Along the right edge of a fume enclosure's floor, a low fence must hold a spill 16 mm deep away from the clear side panel that stands against its outer face. Take as datum the axis of the M6 screw that holds the panel's front foot and is tightened to 1 N m into this part: the floor is 13.8 mm below it, the rear wall's face 547 mm behind it with a vertical edge rounded to 2.4 mm, and the front sill is a hollow fold with a 15 mm nose round the axis, a vertical front leg and a 45 degree ramp that meets the floor 34 mm behind. The fence also closes the sill's end, from which stray liquid must be able to drain; solvents, bleach and detergent reach it, and the yearly need is 400.

The fence is 1.2 mm DC01 steel, laser cut, bent once and welded to floor, sill and wall before powder coating. At 23.8 mm high it leaves nearly 8 mm above the spill.

Its front end follows the sill's outline, so one piece is both fence and end plate. The outline is cut off level with the fence's top, and the last 5 mm of the sill's nose stays open.

At the rear the wall's rounded edge would leave a gap in the corner. A 12 mm tab, bent inward, lies on the wall's face and covers it.

An 8.7 mm hole on the datum axis takes an M6 clinch nut, as the sheet is too thin for a thread. The fence has no drain for the sill's hollow: the side panel stands on the floor and would cover the whole of a notch in the fence's lower edge, and solvents in that notch would reach the panel, which is acrylic and would craze. The hollow drains through the sill instead, whose designer is asked for a half-round notch of 6 mm diameter in the lower edge of its front leg, 30 mm in from the fence, where nothing covers it. The hollow has no other drain, so the sill mustn't be made without it.

The model, in OpenSCAD:

```openscad
// Right kerb, the fence at the floor's right edge. It runs from the sill's nose to the rear wall, where a tab covers the corner.
// It is drawn lying on its outer face: the origin is the screw's axis at that face, x runs forward, y up and z into the enclosure.

$fn = 96;

SHEET = 1.21;
CLINCH_HOLE = 8.7;  // M6
WALL_X = 39;
SILL_X = 586;
SILL_Z = 15;
SILL_R = 15;
SILL_RAMP = 45;
KERB_Z = 25;  // kerbs, sill and rear wall make the tray a welded pan that holds 7 litres
KERB_TAB = 12;
eps = 0.01;

// Front leg, nose and ramp of the sill, about the nose's centre.
foot = [SILL_R, SHEET - SILL_Z];
peak = [SILL_R, SILL_R * tan((90 + SILL_RAMP) / 2)];
toe_y = foot[1] + SHEET * cos(SILL_RAMP);
toe = [SILL_R - (peak[1] - toe_y) / tan(SILL_RAMP), toe_y];

back = WALL_X - SILL_X;
top = KERB_Z - SILL_Z;
bend = round(SHEET * 10) / 10;  // inside radius

function arc(centre, r, from, to) =
    let (n = ceil($fn * abs(to - from) / 360))
    [for (i = [0:n]) let (a = from + (to - from) * i / n) centre + r * [cos(a), sin(a)]];

module nose() {
    difference() {
        polygon([foot, each arc([0, 0], SILL_R, 0, 90 + SILL_RAMP), toe, [toe[0], foot[1]]]);
        // the sill's end stays open above the kerb's top
        translate([-2 * SILL_R, top])
            square([4 * SILL_R, SILL_R]);
    }
}

// The section of the bent sheet, with the tab at the rear wall.
module folded() {
    centre = [back + SHEET + bend, SHEET + bend];
    polygon([
        [back, KERB_TAB],
        each arc(centre, bend + SHEET, 180, 270),
        [0, 0],
        [0, SHEET],
        each arc(centre, bend, 270, 180),
        [back + SHEET, KERB_TAB]
    ]);
}

module hole(d) {
    translate([0, 0, -eps])
        cylinder(d = d, h = SHEET + 2 * eps);
}

difference() {
    union() {
        linear_extrude(SHEET)
            nose();
        translate([0, top, 0])
            rotate([90, 0, 0])
                linear_extrude(KERB_Z - SHEET)
                    folded();
    }
    hole(CLINCH_HOLE);  // no drain here, as the side panel would cover it; the sill's hollow drains through its front leg
}
```
